- Keeps water in and outside air out at the filling neck of a robot's water tank. Two lie in each neck: one under the rim of a hanging basket, one over it.
- Datum: the top of the neck, on its axis.
- Neck: 138 mm outside, 130 inside but for a flat on one side, 54.5 mm from the axis; in rotomoulded plastic that isn't quite flat.
- Basket's rim: 138 mm across, 2 mm thick.
- The cap seats hard on the tank and leaves 7.6 mm above the neck for rim and gaskets together.
- Two thumb screws, 176 mm apart, close the cap by hand.
- Fan suction inside, detergent, opened daily.
- 4,000 a year.

The cap leaves 7.6 mm; less the 2 mm rim, each gasket has 2.8 mm. A 4 mm ring is then squeezed by 30 per cent, and those 1.2 mm take up the neck's unevenness. Because the cap stops on the tank, nobody can crush the ring by overtightening.

That much squeeze must come from two thumb screws at opposite sides. Solid rubber would bow the cap between them, so the ring is soft closed-cell foam, which closes with little force. Open cells would soak up water and let air through.

It is 138 mm outside and 130 inside, the same as the round part of the neck's land. It neither hangs into the opening, where the basket would catch it, nor stands out against the cap's wall. One flat ring, cut from sheet, serves above and below the rim and in both tanks.

CAD program (build123d, mm):

```python
"""Tank gasket."""

from build123d import *

TANK_WALL = 4
TANK_NECK_D = 138
TANK_MOUTH = TANK_NECK_D - 2 * TANK_WALL
GASKET_FREE = 4


def outline(plane, points, radius=0):
    """A sketch through those corners, all rounded by radius or each by its own third number."""
    with BuildSketch(plane) as sketch:
        turn = sum(a[0] * b[1] - a[1] * b[0] for a, b in zip(points, [*points[1:], points[0]]))
        Polygon(*[p[:2] for p in (points if turn > 0 else points[::-1])], align=None)
        for p in points:
            if r := p[2] if len(p) > 2 else radius:
                fillet(sketch.vertices().sort_by_distance((p[0], p[1], 0))[0], r)
    return sketch.sketch


def turned(profile):
    """A piece revolved about z from its half section (r, z)."""
    with BuildPart() as piece:
        revolve(outline(Plane.XZ, profile), Axis.Z)
    return piece.part


outside = TANK_NECK_D
inside = TANK_MOUTH
length = GASKET_FREE

result = turned([(inside / 2, 0), (outside / 2, 0), (outside / 2, length), (inside / 2, length)])
```
